Last gear and output shaft of a servo, 60,000 a year. Datum: underside of its teeth, z up.

- Driven by 11 teeth, module 0.5, 20°, shift +0.5, z = 0 to 4.8, centres 11.25 mm, ratio 34:11.
- Lower bearing, 6 × 13 × 3.5, z = -0.5 to 3, on a fixed post; its outer ring turns with the gear.
- Upper bearing, 6 × 10 × 3, from z = 8.3, in the cover; the cover ends at z = 12.4.
- Horn: 25-tooth spline, 5.9 mm, top at z = 16.2, M3 screw. It brings 2.94 N·m and 118 N sideways.
- Sensor shaft: 3 mm, with springy flats 2.08 across, z = 2.8 to 6.4; no play allowed.
- Stops: fixed radial faces at ±110° from mid-travel, outside 5.5 mm radius, from z = 4.8. They must stop it at ±95°.
- A wheel of 7.8 mm radius turns 11.25 mm away on the pinion's axle, at 180° from mid-travel, z = 4.8 to 7.3; its end play lets it lift by 0.3 mm.

Spline, stop lug and a blind flatted socket on one steel part are slow to cut, so the blank is metal injection moulded in stainless 420. Turning, tapping, hobbing, hardening and grinding of the bearing seats follow.

The gear has 34 teeth, 4.3 mm wide, with a shift of -0.5 to keep the centres. The lower bearing sits in a 12.99 mm pocket, 3 mm deep, almost level with the tooth force; 1.1 mm of steel remains under the roots.

Above the teeth a 6.5 mm hub passes the neighbouring wheel by about 0.16 mm and ends 0.3 mm below the upper bearing. The shaft there is 5.99 mm. At the spline's 5.3 mm root, round the M3 hole, 2.94 N·m gives about 112 MPa of shear.

The lug spans 30°, so its edges meet the ±110° faces at ±95°. It reaches 7.4 mm radius, which gives 1.9 mm of contact. The sensor's socket is 2.0 mm across, so the flats spring in, and 3.4 mm long, so they can float.

The part in CadQuery (millimetres):

```python
"""Output gear."""

import math
import cadquery as cq


class Gear:
    def __init__(self, module, teeth, shift, backlash):
        self.module, self.teeth, self.shift, self.backlash = module, teeth, shift, backlash


BOTTOM_H, MIDDLE_H = 7, 19.7
WALL_DRAFT = 0.6
OUTPUT_GEAR = Gear(0.5, 34, -0.5, 0.025)  # the teeth are thinned by the backlash, which takes up the scatter of the moulded seats
PRESSURE_ANGLE = 20


def tip_d(gear):
    return gear.module * (gear.teeth + 2 + 2 * gear.shift)


def root_d(gear):
    return gear.module * (gear.teeth - 2.5 + 2 * gear.shift)


class Bearing:
    def __init__(self, bore, outside, width, inner_ring, outer_ring):
        self.bore, self.outside, self.width = bore, outside, width
        self.inner_ring, self.outer_ring = inner_ring, outer_ring


UPPER = Bearing(6, 10, 3, 7.2, 8.8)  # MR106ZZ, static rating 220 N: at stall it takes 40 N from the teeth and 175 N from the horn
LOWER = Bearing(6, 13, 3.5, 8, 11)  # 686 open (618/6), static rating 440 N: at stall it takes 330 N from the teeth and 55 N from the horn
POT_FLATS = 2
TOP_RECESS = 4.1
LEAD_IN = 0.3
WHEEL_3_W = 2.5
OUTPUT_W = 4.3
PINION_1_L = 3.6
PINION_3_L = 7.3
RING_FIT = 0.01
BUSH_L = 2.4
GEAR_PLAY = 0.3
WHEEL_GAP = 0.5
POCKET_DEPTH = 3
DECK_Z = BOTTOM_H + MIDDLE_H - TOP_RECESS
GEAR_1_Z = DECK_Z + BUSH_L
GEAR_3_Z = GEAR_1_Z + PINION_1_L
GEARS_TOP = GEAR_3_Z + PINION_3_L
OUTPUT_Z = GEARS_TOP - WHEEL_3_W - WHEEL_GAP - OUTPUT_W
UPPER_BEARING_Z = GEARS_TOP + 1
SPLINE_TEETH, SPLINE_D, SPLINE_ROOT_D, SPLINE_L, SPLINE_CHAMFER = 25, 5.9, 5.3, 4.7, 0.5
SHAFT_TOP, HORN_THREAD, HORN_THREAD_L, HORN_DRILL, HORN_DRILL_L, COUNTERSINK_D = 44.8, 3, 6.5, 2.5, 8, 3.9
SHAFT_D, POCKET_RELIEF_D, POCKET_RELIEF, SOCKET_L, SOCKET_R, SOCKET_DEPTH = 6.5, 11.2, 0.2, 3.4, 0.3, 3.6
OUTPUT_L, SHOULDER_H = SHAFT_TOP - OUTPUT_Z, UPPER_BEARING_Z - GEAR_PLAY - OUTPUT_Z
LUG_ANGLE = 30
LUG_R = 7.4
LUG_H = 3.1
OUTPUT_TURN = -90  # from the part as drawn to its place at mid-travel; as drawn, the lug points to +y, and a gap of the teeth to the pinion at -y


def level(z):
    return cq.Workplane("XY", origin=(0, 0, z))


def polar(radius, angle):
    return radius * math.cos(angle), radius * math.sin(angle)


def half_tooth(gear, radius):
    """Half the angle that an involute tooth spans at this radius."""
    pressure = math.radians(PRESSURE_ANGLE)
    pitch_r = gear.module * gear.teeth / 2
    thickness = gear.module * (math.pi / 2 + 2 * gear.shift * math.tan(pressure)) - gear.backlash
    roll = math.acos(min(1, pitch_r * math.cos(pressure) / radius))
    return thickness / (2 * pitch_r) + math.tan(pressure) - pressure - math.tan(roll) + roll


def gear_outline(gear):
    """Involute teeth with rounded roots; one tooth points along +x."""
    tip, root, pitch = tip_d(gear) / 2, root_d(gear) / 2, 2 * math.pi / gear.teeth
    start = root + 0.25 * gear.module
    flank = [(r, half_tooth(gear, r)) for r in (start, (start + tip) / 2, tip)]
    outline = level(0).moveTo(*polar(start, -flank[0][1]))
    for k in range(gear.teeth):
        rising = [polar(r, k * pitch - half) for r, half in flank]
        falling = [polar(r, k * pitch + half) for r, half in flank]
        outline = (
            outline.threePointArc(rising[1], rising[2])
            .threePointArc(polar(tip, k * pitch), falling[2])
            .threePointArc(falling[1], falling[0])
            .threePointArc(polar(root, (k + 0.5) * pitch), polar(start, (k + 1) * pitch - flank[0][1]))
        )
    return outline.close()


def spline():
    pitch = 2 * math.pi / SPLINE_TEETH
    tooth = [(SPLINE_ROOT_D / 2, -0.38), (SPLINE_D / 2, -0.12), (SPLINE_D / 2, 0.12), (SPLINE_ROOT_D / 2, 0.38)]
    points = [polar(r, (k + share) * pitch) for k in range(SPLINE_TEETH) for r, share in tooth]
    return level(OUTPUT_L - SPLINE_L).polyline(points).close().extrude(SPLINE_L)


def stop_hub():
    """The hub over the output gear's teeth, with the lug that meets the cover's stops; both stay as moulded."""
    height = SHOULDER_H - OUTPUT_W
    base_r = SHAFT_D / 2 + height * math.tan(math.radians(WALL_DRAFT))
    first, middle, last = [polar(LUG_R, math.radians(side * LUG_ANGLE / 2 - OUTPUT_TURN)) for side in (-1, 0, 1)]
    lug = (
        level(OUTPUT_W)
        .moveTo(0, 0)
        .lineTo(*first)
        .threePointArc(middle, last)
        .close()
        .extrude(LUG_H, taper=WALL_DRAFT)
    )
    return level(OUTPUT_W).circle(base_r).extrude(height, taper=WALL_DRAFT).union(lug)


def sensor_socket():
    """The room for the potentiometer's flats, with a lead-in; they float along it and spring across it."""
    room = cq.Sketch().rect(SOCKET_L, POT_FLATS).vertices().fillet(SOCKET_R)
    mouth = cq.Sketch().rect(SOCKET_L + 2 * LEAD_IN, POT_FLATS + 2 * LEAD_IN).vertices().fillet(SOCKET_R + LEAD_IN)
    lead_in = level(POCKET_DEPTH + POCKET_RELIEF).placeSketch(mouth).extrude(LEAD_IN, taper=45)
    return level(POCKET_DEPTH + POCKET_RELIEF).placeSketch(room).extrude(SOCKET_DEPTH).union(lead_in)


def bearing_pocket():
    seat_r = (LOWER.outside - RING_FIT) / 2  # 686 seat
    mouth_r = LOWER.outside / 2 + LEAD_IN
    return (
        cq.Workplane("XZ")
        .polyline([
            (0, 0),
            (mouth_r, 0),
            (seat_r, mouth_r - seat_r),
            (seat_r, POCKET_DEPTH),
            (POCKET_RELIEF_D / 2, POCKET_DEPTH),
            (POCKET_RELIEF_D / 2, POCKET_DEPTH + POCKET_RELIEF),
            (0, POCKET_DEPTH + POCKET_RELIEF),
        ])
        .close()
        .revolve(360, (0, 0, 0), (0, 1, 0))
    )


spline_chamfer = (
    cq.Workplane("XZ")
    .pushPoints([(SPLINE_D / 2, OUTPUT_L)])
    .polygon(4, 2 * SPLINE_CHAMFER)
    .revolve(360, (0, 0, 0), (0, 1, 0))
)

result = (
    gear_outline(OUTPUT_GEAR)
    .extrude(OUTPUT_W)
    .union(stop_hub())
    .union(level(0).circle((UPPER.bore - RING_FIT) / 2).extrude(OUTPUT_L - SPLINE_L))  # MR106 seat
    .union(spline())
    .cut(spline_chamfer)
    .faces(">Z")
    .workplane()
    .cskHole(HORN_THREAD, COUNTERSINK_D, 90, HORN_THREAD_L)
    .faces(">Z")
    .workplane()
    .hole(HORN_DRILL, HORN_DRILL_L)
    .cut(bearing_pocket())
    .cut(sensor_socket())
)
```
